Inside the bellows of a vacuum capacitor, a bronze plunger moves 15 mm up and down. This part guides it, stops it at the bottom and draws heat from the bellows. Depths are from the seat under its flange.

- Seat: a 39 mm recess, 1.4 mm deep, around a 35.5 mm bore. A cover plate with a 32 mm hole lies 2.2 mm above the seat.
- Bellows: 36 mm inside, starting 5.1 mm down, giving off about 10 W. Air must pass in and out of it.
- The plunger's base plate rises to 45.3 mm deep.
- Plunger: 19.94 mm in diameter, greased; play under 0.05 mm a side.
- A 22.5 mm nut on the plunger must stop with its underside 10.3 mm deep, at up to 610 N.
- A bearing cap enters from above to 6.8 mm deep. It has a 25.94 mm pilot, 4 mm long, then an M27×1 male thread, and presses down with 300 N.
- 2,000 a year.

Guiding and cooling in one piece suggest aluminium, turned and then hard-anodized so the bore wears well. Bore and cap seat are cut in one chucking to keep them in line.

The outside is 35.44 mm, just 0.28 mm from the folds. Air in that gap passes about 100 W/m²K, so 10 W over 0.0043 m² needs roughly 23 K. The thick wall then takes the heat up to the flange.

The guide bore is 20 mm by 34 mm. With the coating, play is about 0.018 mm a side. The tube ends 1 mm short of the plunger's plate at its highest.

Above the guide the bore opens to 23 mm, and the step is the stop: 610 N on 83 mm² is 7.3 MPa. A 2 mm side hole just above it lets the bellows breathe. The top has a 26 mm socket for the cap's pilot and 6 mm of M27×1 thread. A 38.5 mm flange, 2 mm thick, carries the load and lies under the cover plate.

The model, in CadQuery:

```python
"""Heat tube. z = 0 is its lower end and z points up; the seat under the flange, from which depths are given, is at z = 44.3."""

import cadquery as cq

COATED_FIT = 0.06  # on the heat tube, whose hard anodising takes up 0.025 of it
EDGE, LEAD_IN = 0.3, 0.8
SHELL_T = 0.8
BASE_LIP = 1
BASE_T = 4
CAN_H = 57.5
RING_H = 17
CUP_H = 16.5
END_T = 7.5
END_SEAT_H = 1.4
ELECTRODE_H = 19
LEAD, TURNS = 1.5, 10  # Tr8x1.5, ISO 2904
STROKE = LEAD * TURNS
OVERLAP = STROKE - 0.5  # at full mesh
LIFT = STROKE / 2
GUIDE_D, GUIDE_L, GUIDE_END_GAP = 20, 34, 1  # greased, on the air side; it also cools the plunger
SUPPORT_T = 2
HEAT_D = 35.5  # close inside the folds, to cool them and keep them straight
HEAT_FLANGE_D, HEAT_FLANGE_T, VENT_D = 38.5, 2, 2
CAP_D = 27
CAP_PITCH = 1
CAP_THREAD = 6
CAP_SOCKET = 8.8
CAP_BORE = 23
Z_RING = BASE_LIP + CAN_H
Z_CUP = Z_RING + RING_H
Z_PLATE = Z_CUP + CUP_H
Z_END = Z_PLATE - SHELL_T - END_T
Z_SUPPORT = BASE_T + 2 * ELECTRODE_H - OVERLAP + LIFT
Z_BELLOWS = Z_SUPPORT + SUPPORT_T
Z_HEAT = Z_BELLOWS - LIFT + STROKE + GUIDE_END_GAP
Z_HEAT_FLANGE = Z_END + END_T - END_SEAT_H
HEAT_L = Z_HEAT_FLANGE + HEAT_FLANGE_T - Z_HEAT

p = (
    cq.Workplane("XY")
    .circle((HEAT_D - COATED_FIT) / 2)
    .extrude(HEAT_L)
    .faces(">Z").workplane()
    .circle(HEAT_FLANGE_D / 2)
    .extrude(-HEAT_FLANGE_T)  # the air's load seats it, and the cover plate shuts it in
    .faces(">Z").workplane().hole(GUIDE_D)
    .faces(">Z").workplane().hole(CAP_BORE, HEAT_L - GUIDE_L)  # its floor is the stop at greatest capacitance
    .faces(">Z").workplane().hole(CAP_D - CAP_PITCH, CAP_SOCKET)
    .faces(">Z").workplane().hole(CAP_D, CAP_THREAD)
)
p = p.faces("<Z").edges(cq.selectors.RadiusNthSelector(-1)).chamfer(LEAD_IN)
p = p.faces("<Z").edges(cq.selectors.RadiusNthSelector(0)).chamfer(EDGE)

# the bellows breathes here
vent = cq.Workplane("YZ", origin=(0, 0, GUIDE_L + VENT_D)).circle(VENT_D / 2).extrude(HEAT_D)

result = p.cut(vent)
```
